This gear turns a valve's shaft through 75 degrees between two hard stops. Heights are from the valve's lower face, with the valve shut.

- Pinion: module 1, 20 teeth, 20 degree pressure angle, 62 mm from the shaft's axis, teeth from 196.5 to 207. The ratio must be 5.2.
- Shaft: 16 mm, with a shoulder at 201 and a 5 x 5 x 16 key that stands 10 mm from the axis. A screwed head clamps the gear at 221.
- The shaft slides: it sits 2 mm lower whenever it turns, and up to 5 mm lower when pushed by gas pressure. The teeth must stay engaged.
- Stops: two 8 mm pins at 48 mm radius, 174.6 degrees apart, reaching up to 205, the pinion midway. Shut, the gear rests on one; the key lies 94.8° clockwise of it.
- Torque: 4 N m, reversing constantly, greased.
- 400 a year, with low backlash.

A ratio of 5.2 on 20 teeth needs 104, and module 1 then gives the 62 mm centres. Only part of the wheel ever meshes. The pins leave 165 degrees between their faces, so a 90 degree sector has exactly 75 to swing, and its radial edges serve as the stop faces. That leaves 7.5 degrees of spare teeth at each end.

The teeth run from 201 to 209. With the shaft 2 mm down for swinging, all 8 mm lie on the pinion; shut, 6 mm still do. The load is light, 4 N m over 52 mm or 77 N, so wear decides the material: 42CrMo4, hobbed on the finished bore, nitrided and honed. Teeth are thinned by 0.04 mm for backlash.

A 30 mm hub carries the bore up to 221. That gives the key its full length and leaves 4.7 mm of metal over the keyway. Fillets of 7 mm join the hub to the sector's edges.

The part in build123d (millimetres):

```python
"""Sector gear."""

from math import acos, atan2, cos, degrees, hypot, radians, sin, tan
from build123d import *

UP = (Align.CENTER, Align.CENTER, Align.MIN)


def polar(r, angle, about=(0, 0)):
    return about[0] + r * cos(radians(angle)), about[1] + r * sin(radians(angle))


def oblong(x0, y0, x1, y1, r=0):
    return [(x0 + r, y0 + r, r), (x1 - r, y0 + r, r), (x1 - r, y1 - r, r), (x0 + r, y1 - r, r)]


MODULE = 1
WHEEL_TEETH = 104
BACKLASH = 0.04
GEAR_BORE, GEAR_LOW, GEAR_TOP, HUB_R, HUB_TOP = 16, 201, 209, 15, 221
KEY_W = 5
KEYWAY_TOP = 10.3
SECTOR_PLAN = [(0, 0, HUB_R), (22, -7, -7), (60, 0, 0), (60, 60, 0), (0, 60, 0), (-7, 22, -7)]


def wrapped(plan):
    """Each circle of a plan as (centre, radius, the angle at which the outline meets it, the angle that it turns)."""
    circles = [(*c, 0)[:3] for c in plan]
    normals = [degrees(atan2(b[1] - a[1], b[0] - a[0]) - acos((a[2] - b[2]) / hypot(b[0] - a[0], b[1] - a[1])))
               for a, b in zip(circles, circles[1:] + circles[:1])]
    return [((x, y), r, start, (end - start) % 360 - 360 * (r < 0))
            for (x, y, r), start, end in zip(circles, normals[-1:] + normals, normals)]


def outline(plan):
    arcs = [[polar(r, start + turn * k / 2, centre) for k in range(3)] for centre, r, start, turn in wrapped(plan)]
    edges = []
    for arc, after in zip(arcs, arcs[1:] + arcs[:1]):
        if arc[0] != arc[2]:
            edges.append(Edge.make_three_point_arc(*arc))
        edges.append(Edge.make_line(arc[2], after[0]))
    return Face(Wire(edges))


def prism(plan, low, high, mode=Mode.ADD, plane=Plane.XY, taper=0):
    extrude(plane.offset(low) * outline(plan), high - low, dir=plane.z_dir, taper=taper, mode=mode)


def pocket(plan, low, high, plane=Plane.XY):
    prism(plan, low, high, Mode.SUBTRACT, plane)


def gear(teeth):
    """Involute teeth of 20 degrees, with a gap on +x."""
    pitch_r, step = MODULE * teeth / 2, 360 / teeth
    base, root, tip = pitch_r * cos(radians(20)), pitch_r - 1.25 * MODULE, pitch_r + MODULE

    def roll(r):
        return degrees(tan(acos(base / r)) - acos(base / r)) if r > base else 0

    def flank(k, side):
        half_gap = step / 4 + degrees(BACKLASH / 2 / pitch_r) - roll(pitch_r)
        return [polar(r, k * step + side * (half_gap + roll(r))) for r in (root, max(base, root + 0.2), pitch_r, tip)]

    edges = []
    for k in range(teeth):
        rise, fall = flank(k, 1), flank(k + 1, -1)[::-1]
        edges += [Edge.make_line(*rise[:2]), Edge.make_three_point_arc(*rise[1:]), Edge.make_line(rise[3], fall[0]),
                  Edge.make_three_point_arc(*fall[:3]), Edge.make_line(*fall[2:]), Edge.make_line(fall[3], flank(k + 1, 1)[0])]
    return Face(Wire(edges))


with BuildPart() as sector:
    with BuildSketch(Plane.XY.offset(GEAR_LOW)):
        add(gear(WHEEL_TEETH))
        add(outline(SECTOR_PLAN), mode=Mode.INTERSECT)
    extrude(amount=GEAR_TOP - GEAR_LOW)
    with Locations((0, 0, GEAR_TOP)):
        Cylinder(HUB_R, HUB_TOP - GEAR_TOP, align=UP)
        Hole(GEAR_BORE / 2)
    pocket(oblong(0, -KEY_W / 2, KEYWAY_TOP, KEY_W / 2), GEAR_LOW, HUB_TOP)

result = sector.part
```
